A lever raises the sliding sleeve of a bike lift by a pivot bolt just in front of it. A pair of these parts, one on each side, joins the bolt to the sleeve.

- Datum: the axis of the M8 bolt. The sleeve is a 40 mm square steel tube whose front face is 12 mm behind the axis; it extends well above and below.
- The lever's nose turns between the pair and needs the sleeve's full 40 mm width there, less paint.
- Each part carries up to 1020 N, directed upward and back toward the sleeve at about 48° to the horizontal. No permanent set at 1.5 times this.
- The two bolt holes must line up.
- Outdoor use, washed often.
- 4,000 a year.

Flat plates lapped on the sleeve's outer sides keep the full 40 mm free between them, with no bends or packing. I use 3 mm S235 plate, laser-cut and tumbled.

Round the bolt the outline has a 12 mm radius, leaving 7.8 mm of metal outside the 8.4 mm hole. Bearing pressure is 1020/(8 x 3) = 43 MPa.

The plate laps 10 mm onto the sleeve. Its back edge is 51 mm tall, from 12 mm below the axis to 39 mm above, which gives a long weld against the upward pull. A straight edge slopes from the round nose up to the sleeve's face, so the metal lies where the load goes and the corner in front is left off.

Welding would shift two finished holes out of line. They are cut small and drilled to size as a pair once both plates are on the sleeve.

The part in FreeCAD (millimetres):

```python
"""Ear."""

from math import acos, atan2, cos, degrees, hypot, radians, sin

import FreeCAD as App
import Part
from FreeCAD import Vector

SLEEVE_TUBE = (40, 40, 2, 3)  # precision tube EN 10305-5
SLEEVE_W = SLEEVE_TUBE[0]
C = (-32, 81)
EAR_T, EAR_R, EAR_LAP, EAR_RISE = 3, 12, 10, 39
BORE = 8.4  # clears M8, ISO 273 fine


def bearing(p, q):
    """Direction from p to q, in degrees from +x toward +y."""
    return degrees(atan2(q[1] - p[1], q[0] - p[0]))


def step(p, length, angle):
    return p[0] + length * cos(radians(angle)), p[1] + length * sin(radians(angle))


EAR_PEAK = (-C[0] - SLEEVE_W / 2, EAR_RISE)  # from C, at the sleeve's face
EAR_BACK = EAR_PEAK[0] + EAR_LAP
EAR_TANGENT = step((0, 0), EAR_R, bearing((0, 0), EAR_PEAK) + degrees(acos(EAR_R / hypot(*EAR_PEAK))))
EAR_OUTLINE = [EAR_TANGENT, EAR_PEAK, (EAR_BACK, EAR_RISE), (EAR_BACK, -EAR_R), (0, -EAR_R)]

points = [Vector(x, y, 0) for x, y in EAR_OUTLINE]
arc = Part.Arc(points[-1], Vector(-EAR_R, 0, 0), points[0]).toShape()
outline = Part.Wire(Part.makePolygon(points).Edges + [arc])
ear = Part.Face(outline).extrude(Vector(0, 0, EAR_T))

result = ear.cut(Part.makeCylinder(BORE / 2, EAR_T))
Part.show(result)
```
